The end piece of a drone motor's rotor. It joins the magnet ring, the shaft and the propeller. Datum: the propeller's mounting face, z upward into the motor.

- Shaft: stainless, with a seat of 9.02 mm up to z = 5.5, where a 10.5 mm collar rests on this part.
- Magnet ring: 68 outside, 65.6 bore, starting at z = 7; its magnets start at z = 9, on a 62.8 bore.
- Still parts above: a bearing housing 24 mm across from z = 6.5, and windings from z = 7.5, between 22 and 30 mm radius.
- Propeller: four M3 screws at x = +-10.2, y = +-4.1.
- Torque to 1.6 N m, thrust to 75 N, speed to 5,770 rpm.
- Air has to reach the windings, and the rotor must allow balancing.
- Outdoors. 800 a year.

Everything here has to run true to the shaft, so bore, spigot and propeller face are turned, in 6061; holes and slots follow by milling.

The hub is 28 mm across and 5.5 thick, which gives the press fit its length and the M3 screws their thread, and stays 1 mm below the bearing housing. The bore is 9.00 mm, so the shaft goes in with 0.02 of interference. From the hub a web runs outward and thins from 2.8 to 1.8 mm. It lies 4.7 mm below the windings and keeps the rotor light.

At the rim a spigot of 65.54 mm centres the magnet ring and leaves room for adhesive. It ends at z = 8.4, short of the magnets. Two rows of ten slots, 0.8 mm high, go through the rim and let air in and out without weakening it much. The trough between hub and rim is open toward the motor and takes balancing putty, which speed presses outward against the rim.

The model, in CadQuery:

```python
"""Motor bell. z points upward as in the brief, but the propeller's mounting face lies at z = -41 here: add 41 to get the brief's heights."""

import math
import cadquery as cq

MOTOR_D = 68
RING_Z = (-34, -19)
RING_BORE = 65.6
BELL_Z, BELL_FLOOR, BELL_HUB_Z, BELL_HUB_D, BELL_ROOM_D, BELL_SPIGOT_Z = -41, -38.2, -35.5, 28, 62.6, -32.6
BELL_SLOTS, BELL_SLOT_Z, BELL_SLOT_W, BELL_SAW_D, BELL_SAW_AT, BELL_SLOT_TURN = 10, (-35.8, -37.5), 0.8, 12, 36.5, 6
SHAFT_SEAT_D = 9
PROP_CIRCLE = 22
PROP_SCREW_ANGLE = 22


def sin(degrees):
    return math.sin(math.radians(degrees))


def cos(degrees):
    return math.cos(math.radians(degrees))


def ring(circle, count, start=0):
    """Evenly spaced places on a pitch circle."""
    return [(circle / 2 * cos(start + 360 * k / count), circle / 2 * sin(start + 360 * k / count)) for k in range(count)]


def saw_cut(z):
    """An arc-shaped slot with round ends, centred on +x."""
    half = BELL_SLOT_TURN / 2
    inner, outer = BELL_SAW_AT - BELL_SAW_D / 2, BELL_SAW_AT + BELL_SAW_D / 2
    tip_x = BELL_SAW_AT * cos(half) - BELL_SAW_D / 2 * sin(half)
    tip_y = BELL_SAW_AT * sin(half) + BELL_SAW_D / 2 * cos(half)
    return (
        cq.Workplane("XY", origin=(0, 0, z))
        .moveTo(inner * cos(half), -inner * sin(half))
        .threePointArc((inner, 0), (inner * cos(half), inner * sin(half)))
        .threePointArc((tip_x, tip_y), (outer * cos(half), outer * sin(half)))
        .threePointArc((outer, 0), (outer * cos(half), -outer * sin(half)))
        .threePointArc((tip_x, -tip_y), (inner * cos(half), -inner * sin(half)))
        .close()
        .extrude(BELL_SLOT_W)
    )


PROP_SCREWS = [*ring(PROP_CIRCLE, 2, -PROP_SCREW_ANGLE), *ring(PROP_CIRCLE, 2, PROP_SCREW_ANGLE)]
BELL_OUTSIDE = [(19.5, BELL_Z), (20, BELL_Z + 0.5), (25.5, BELL_Z + 0.5), (26, BELL_Z + 1), (MOTOR_D / 2 - 1.2, BELL_Z + 1), (MOTOR_D / 2, BELL_Z + 2.2), (MOTOR_D / 2, RING_Z[0]),
                (RING_BORE / 2 - 0.03, RING_Z[0]), (RING_BORE / 2 - 0.03, BELL_SPIGOT_Z - 0.3), (RING_BORE / 2 - 0.33, BELL_SPIGOT_Z)]

bell = (
    cq.Workplane("XZ")
    .polyline([(SHAFT_SEAT_D / 2, BELL_Z), *BELL_OUTSIDE, (BELL_ROOM_D / 2, BELL_SPIGOT_Z), (BELL_ROOM_D / 2, BELL_FLOOR), (BELL_HUB_D / 2, BELL_FLOOR),
               (BELL_HUB_D / 2, BELL_HUB_Z), (SHAFT_SEAT_D / 2, BELL_HUB_Z)])
    .close()
    .revolve(360, (0, 0), (0, 1))
    .copyWorkplane(cq.Workplane("XY", origin=(0, 0, BELL_HUB_Z)))
    .pushPoints(PROP_SCREWS)
    .hole(3, BELL_HUB_Z - BELL_Z)
)

for z in BELL_SLOT_Z:
    slot = saw_cut(z)
    for k in range(BELL_SLOTS):
        bell = bell.cut(slot.rotate((0, 0, 0), (0, 0, 1), 360 * k / BELL_SLOTS))

result = bell
```
